A 1.8 kg battery pack, 160 × 108 × 88 mm with 4 mm rounded edges, is held down on a robot's floor by two straps that cross it but leave it free to slide lengthwise. This piece must stop that sliding, on slopes and in knocks of up to 2 g, while the pack still lifts straight out. Measured from the pack's middle, the straps' feet, each 20 mm wide and 16 long, are screwed to M4 threads in the floor 45 mm along and 65 mm across, to every side; a wall stands 100 mm away lengthwise and a cross plate 75 mm away across. It sits in a body open to dust and damp; three are made a year.

Only the two ends need a stop, so a flat sheet with a lip turned up at each end is enough. I laser-cut it from 1.5 mm 5052 and make two bends.

The lips stand 161 mm apart, which gives the pack 0.5 mm at each end, and are 22 mm high. At 2 g the pack pushes with 1.8 × 9.81 × 2 = 35 N. Even at a lip's top edge that bends it to only 35 × 22 / (96 × 1.5² / 6) = 21 MPa. The inside bend radius of 2 mm is smaller than the pack's rounded edges, so the pack sits flat.

The straps' screws can hold the tray as well. Four ears, 20 mm wide, reach out under the straps' feet, so no more threads are needed in the floor. Between them the sheet is 96 mm wide, narrower than the pack, and a 70 × 110 mm window saves weight.

The model, in CadQuery:

```python
"""Battery tray. Y along the battery, Z = 0 its upper face; the straps' screws hold it to the floor."""

import cadquery as cq

CLEAR = {3: 3.4, 4: 4.5, 5: 5.5, 6: 6.6, 8: 9.0}
SHEET_T = 1.5
BEND_R = 2
WINDOW_R = 6
BATTERY_SIZE = (160, 108, 88)
LIP_W, LIP_H, LIP_WINDOW = 96, 22, (70, 110)        # the tray's lips stop the battery at both ends
STRAP_W, STRAP_FOOT, STRAP_HOLE, STRAP_X, STRAP_PLAY = 20, 16, 11, (-45, 45), 0.5
UP = (True, True, False)
BOTH = (-1, 1)

STRAP_REACH = BATTERY_SIZE[1] / 2 + STRAP_HOLE
STRAP_HALF = BATTERY_SIZE[1] / 2 + STRAP_PLAY
LIP_HALF = BATTERY_SIZE[0] / 2 + STRAP_PLAY
WIDTH = 2 * (STRAP_HALF + STRAP_FOOT)
HEIGHT = LIP_H + SHEET_T

# the bent sheet, at full width
inside = (
    cq.Workplane("XY")
    .box(WIDTH, 2 * LIP_HALF, LIP_H, centered=UP)
    .edges("|X and <Z")
    .fillet(BEND_R)
)
sheet = (
    cq.Workplane("XY", origin=(0, 0, -SHEET_T))
    .box(WIDTH, 2 * (LIP_HALF + SHEET_T), HEIGHT, centered=UP)
    .edges("|X and <Z")
    .fillet(BEND_R + SHEET_T)
    .cut(inside)
)

# the outline seen from above: lips, strap feet and window
base = cq.Workplane("XY", origin=(0, 0, -SHEET_T))
straps = (
    base.pushPoints([(0, y) for y in STRAP_X])
    .box(WIDTH, STRAP_W, HEIGHT, centered=UP)
    .edges("|Z")
    .fillet(BEND_R)
)
window = base.box(*LIP_WINDOW, HEIGHT, centered=UP).edges("|Z").fillet(WINDOW_R)
outline = base.box(LIP_W, 4 * LIP_HALF, HEIGHT, centered=UP).union(straps).cut(window)

screw_holes = (
    cq.Workplane("XY")
    .pushPoints([(s * STRAP_REACH, y) for s in BOTH for y in STRAP_X])
    .circle(CLEAR[4] / 2)
    .extrude(-SHEET_T)
)

result = sheet.intersect(outline).cut(screw_holes)
```
